This piece closes the last strip of a robot's hull roof, behind a removable hatch, and carries three whip aerials of about 40 g each. Positions are from the hull's rear face and its middle line. The hatch ends 31.2 mm forward of the rear face. The hull is 330 mm wide; its side plates are 8 mm thick, with M4 threads at 8 and 24 mm forward, 161 mm either side. The aerials stand 11 mm forward, at 130 and 149 mm to the right and 148 mm to the left. Each has an M8 stud 9 mm long, and a thin nut 4 mm high and 13 mm across goes on it from below. A sealing strip is bonded underneath from 21 to 30 mm forward, and a foam strip at the rear edge closes on the back wall. It stands in rain and is hosed down. Sixty are needed a year.

A flat plate does the whole job, so it is cut by laser from 4 mm 5052-H32, tapped in a jig and powder-coated. The thickness follows from the studs: 4 mm of plate and 4 mm of nut use 8 of the 9 mm. The aerial holes are tapped M8 as well, so each whip screws in first and the nut then locks it. These holes open into the hull and a dry thread lets hose water through, so the studs go in with thread sealant.

The plate is 330 x 30.8 mm, which leaves a 0.4 mm seam to the hatch. Four 4.5 mm holes take the screws into the side plates. The outermost nut reaches 156.5 mm from the middle and just clears the side plate's inner face at 157 mm. The underside stays flat and unbroken where the two sealing strips lie.

The part in FreeCAD (millimetres):

```python
"""Stern deck. x runs from the hull's middle line to the right, seen from the front; y runs rearward, with the hull's rear face at y = 685; z is the height above the floor."""

import FreeCAD as App
import Part
from FreeCAD import Vector

UP = Vector(0, 0, 1)
CLEAR = {2.5: 2.9, 3: 3.4, 4: 4.5, 5: 5.5, 6: 6.6}  # clearance holes, ISO 273


def grid(us, vs):
    return [(u, v) for u in us for v in vs]


def both(half, middle=0.0):
    return (middle - half, middle + half)


def at_z(z, spots):
    return [Vector(x, y, z) for x, y in spots]


HULL_X = 165
HULL_LONG = 685
DECK_Z = 205
SIDE_T = 8
DECK_T = 4
EDGE_X = HULL_X - SIDE_T / 2
ROOF_Z = DECK_Z - DECK_T
STERN_SCREWS = grid(both(EDGE_X), (661, 677))
STERN_Y = 654
SEAM_GAP = 0.2
AERIAL_Y, AERIAL_X = 674, (130, -148, 149)


def drill(shape, points, way, d, depth):
    """Holes into a face that looks this way."""
    return shape.cut([Part.makeCylinder(d / 2, depth, point - way * depth, way) for point in points])


front_y = STERN_Y + SEAM_GAP
deck = Part.makeBox(2 * HULL_X, HULL_LONG - front_y, DECK_T, Vector(-HULL_X, front_y, ROOF_Z))
deck = deck.makeFillet(1, [e for e in deck.Edges if e.BoundBox.ZLength > DECK_T / 2])
deck = drill(deck, at_z(DECK_Z, STERN_SCREWS), UP, CLEAR[4], DECK_T)
deck = drill(deck, at_z(DECK_Z, grid(AERIAL_X, [AERIAL_Y])), UP, 8, DECK_T)

result = deck
Part.show(result)
```
